Two small servo motors drive a robot's wrist by belt. Each needs a mount on which it can be slid to tension its belt.

- Datum: the motor's axis. The belt pulls along x.
- Motor: 40 mm square, 0.75 kg, with a 30 mm pilot 2.5 mm high and four M4 holes on a 46 mm circle at 45°. Its flange is 4 mm thick, and its screws come from behind.
- The motor hangs through an opening in the casting. There is metal to screw to only beyond x = 24 and beyond y = 22.
- M4 threads in the casting: (29, 10), (14, 33), (-14, 33).
- Adjustment: 3 mm along x.
- Peak belt pull is 53 N.
- In a closed, dry belt room.
- 1,200 a year. The same piece must serve both motors.

Everything lies in one plane, so this is a flat piece of S235, cut by laser and zinc-plated. The holes are tapped in a jig.

It is 4 mm thick. That gives the motor's M4 screws more than five turns of thread in the plate, so no nuts are needed behind the belt, and M4 x 8 screws end flush with its face. A belt pull of 53 N hardly loads it.

A 30.2 mm hole takes the motor's 30 mm pilot. Three slots, 4.5 mm wide with 3 mm of travel, lie over the casting's threads. The motor slides along x, and the three screws then clamp it.

The outline reaches out only toward those three screws and stays close to the motor elsewhere, where there is nothing to rest on.

The part in build123d (millimetres):

```python
"""Wrist motor plate."""

import math
from collections import namedtuple
from build123d import *

UP = Rot(0, 0, 0)
DOWN = Rot(180, 0, 0)
Thread = namedtuple("Thread", "pitch clearance counterbore head key")
METRIC = {3: Thread(0.5, 3.4, 6, 5.5, 2.5), 4: Thread(0.7, 4.5, 8, 7, 3), 5: Thread(0.8, 5.5, 9.5, 8.5, 4), 6: Thread(1, 6.6, 11, 10, 5), 8: Thread(1.25, 9, 14, 13, 6), 10: Thread(1.5, 11, 17.5, 16, 8),
          12: Thread(1.75, 13.5, 20, 18, 10)}
Screws = namedtuple("Screws", "m length grip places")  # places: under the heads, +z outward; grip: from there to the tapped face


def circle_of(diameter, angles, z=0):
    return [Rot(0, 0, angle) * Pos(diameter / 2, 0, z) for angle in angles]


def evenly(count, start=0):
    return [start + 360 * k / count for k in range(count)]


Motor = namedtuple("Motor", "frame pilot pilot_high circle m screw flange shaft shaft_long key stator brake encoder watts torque grams")
MOTOR_40 = Motor(40, 30, 2.5, 46, 4, 8, 4, 8, 25, 0, 55, 30, 22, 100, 0.32, 750)
PLATE_THICK, WRIST_TENSION = 4, 3
MOTOR_PLATE = [(-17, -16, 6), (17, -16, 6), (30, 10, 7), (16, 33, 7), (-16, 33, 7)]
MOTOR_PLATE_SCREWS = Screws(4, 12, PLATE_THICK, [Pos(x, y, PLATE_THICK) for x, y in ((29, 10), (14, 33), (-14, 33))])


def tangents(circles, inset=0):
    """For each circle of an outline: its centre, its radius, and the angles at which the outline meets and leaves it."""
    circles = [(x, y, r - inset) for x, y, r in circles]
    normals = []
    for (x0, y0, r0), (x1, y1, r1) in zip(circles, circles[1:] + circles[:1]):
        normals.append(math.atan2(y1 - y0, x1 - x0) - math.acos((r0 - r1) / math.hypot(x1 - x0, y1 - y0)))
    return [(x, y, r, a, a + (b - a) % math.tau - math.tau * (r < 0)) for (x, y, r), a, b in zip(circles, normals[-1:] + normals, normals)]


def outline(circles, inset=0):
    """The face inside an outline of arcs and their common tangents."""
    arcs = [[Vector(x + r * math.cos(t), y + r * math.sin(t)) for t in (a, (a + b) / 2, b)] for x, y, r, a, b in tangents(circles, inset)]
    edges = []
    for arc, following in zip(arcs, arcs[1:] + arcs[:1]):
        edges += [Edge.make_three_point_arc(*arc), Edge.make_line(arc[2], following[0])]
    return Face(Wire(edges))


def prism(face, high, place=UP):
    return place * Solid.extrude(face, (0, 0, high))


def rod(diameter, low, high, place=UP):
    return place * Solid.make_cylinder(diameter / 2, high - low, Plane.XY.offset(low))


def revolved(profile, place=UP):
    """A profile of (diameter, z) turned about z. A third number chamfers that corner."""
    points = []
    for before, (d, z, *size), after in zip(profile[-1:] + profile, profile, profile[1:] + profile[:1]):
        here = Vector(d / 2, 0, z)
        points += [here + (Vector(p[0] / 2, 0, p[1]) - here).normalized() * size[0] for p in (before, after)] if size else [here]
    return place * Solid.revolve(Face(Wire.make_polygon(points)), 360, Axis.Z)


def cut(*tools):
    add(list(tools), mode=Mode.SUBTRACT)


def drill(places, diameter, depth):
    cut(*(rod(diameter, -depth, 0, p) for p in places))


def tap(places, m, depth, pitch=None):
    """Blind threads, with the tapping drill's run-out under them."""
    pitch = pitch or METRIC[m].pitch
    floor = depth + 2 * pitch
    cut(*(revolved([(0, 0), (0, -floor - 0.3 * (m - pitch)), (m - pitch, -floor), (m - pitch, -depth), (m, -depth), (m, 0)], p) for p in places))


def mouths(screws):
    return [p * Pos(0, 0, -screws.grip) for p in screws.places]


def thread_depth(screws):
    return screws.length - screws.grip + 2 * METRIC[screws.m].pitch


def tapped(screws, through=0):
    """The threads that a set of screws goes into: blind, or through a wall of that thickness."""
    if through:
        drill(mouths(screws), screws.m, through)
    else:
        tap(mouths(screws), screws.m, thread_depth(screws))


def slots(screws, travel, angle=0):
    """Clearance slots, along which a plate is slid to tension its belt."""
    d = METRIC[screws.m].clearance
    cut(*(prism(outline([(-travel / 2, 0, d / 2), (travel / 2, 0, d / 2)]), -screws.grip, p * Rot(0, 0, angle)) for p in screws.places))


def motor_screws(motor):
    return Screws(motor.m, motor.screw, motor.flange, [DOWN * p for p in circle_of(motor.circle, evenly(4, 45), motor.flange)])


with BuildPart() as plate:
    add(prism(outline(MOTOR_PLATE), PLATE_THICK))
    cut(rod(MOTOR_40.pilot + 0.2, 0, PLATE_THICK))
    tapped(motor_screws(MOTOR_40), through=PLATE_THICK)
    slots(MOTOR_PLATE_SCREWS, WRIST_TENSION)

result = plate.part
```
